Above each dust bin of a twin vacuum unit sits a round housing, open at both ends, in which the dirty air whirls before it reaches the filter. Its upper end meets a flat stainless plate, and its lower end, 190 mm below, carries a stainless sealing rim of 250.2 mm bore that meets a bin of 246 mm bore. A 38 mm tube with a 34 mm bore enters level, 95 mm below the plate, its axis 100 mm to one side of the housing's axis. The left and right columns are mirror images. Inside hangs a filter with a 204 mm flange. The vacuum reaches 20 kPa and the dust is abrasive. Forty a year.

The whirl should run on into the bin without a step, so I give the shell the bin's own bore, 246 mm, and 2 mm walls, which fit the rim with 0.1 mm all round. It is 304 sheet, laser-cut flat, rolled and welded along one seam.

Vacuum hardly loads it: 0.02 MPa × 124 / 2 = 1.2 MPa around the wall. A thin drum under vacuum buckles before it yields, but even an endless tube of this section would stand 2 × 193,000 / 0.91 × (2 / 248)³ = 0.22 MPa, eleven times the vacuum, and this short one, held at both ends, stands more. The 2 mm are there for dents, grit and clean welds to plate and rim.

The tube's outer edge lies 119 mm from the axis, just inside the 123 mm wall, so the air enters along the wall. Where a round tube meets the drum at such a slant, the opening becomes egg-shaped. It is cut in the flat blank, square to the sheet, with 0.1 to 0.3 mm around the tube at the sheet's tighter face and up to 2 mm at the other, which the weld fills. Because it lies exactly at half height, a shell turned upside down is its own mirror image, and one piece serves both columns.

The part in CadQuery (millimetres):

```python
"""Filter shell, as it stands in the right column: its lower edge lies on z = 0, and the plate on z = 190. The inlet comes from +y along its +x side; the left shell stands on its head."""

from math import acos, cos, degrees, radians, sin, tan
import cadquery as cq

PIPE_D = 38
DRUM_D = 250
DRUM_T = 2
SHELL_FOOT = 850
SHELF = 1040
INLET_Z = (SHELL_FOOT + SHELF) / 2
INLET_OFFSET = 100


def ring_of(r, count, start=0):
    return [(r * cos(radians(start + 360 * k / count)), r * sin(radians(start + 360 * k / count))) for k in range(count)]


def inlet_opening():
    """The corners (angle from +x, height) of the egg-shaped opening through which a shell takes its inlet."""
    return [(degrees(acos((INLET_OFFSET + u) / (DRUM_D / 2 - DRUM_T * (u > 0)))), INLET_Z - SHELL_FOOT + v) for u, v in ring_of(PIPE_D / 2 + 0.3, 24, 7.5)]


def make_ring(bore, outside, height):
    return cq.Workplane("XY").circle(outside / 2).circle(bore / 2).extrude(height)


facing = cq.Plane(
    origin=(0, 0, 0),
    xDir=(-sin(radians(30)), cos(radians(30)), 0),
    normal=(cos(radians(30)), sin(radians(30)), 0),
)
corners = inlet_opening()
inner, outer = [[(r * tan(radians(angle - 30)), z) for angle, z in corners] for r in (100, 140)]

opening = (
    cq.Workplane(facing)
    .workplane(offset=100)
    .polyline(inner)
    .close()
    .workplane(offset=40)
    .polyline(outer)
    .close()
    .loft(ruled=True)
)
shell = make_ring(DRUM_D - 2 * DRUM_T, DRUM_D, SHELF - SHELL_FOOT).cut(opening)

result = shell
```
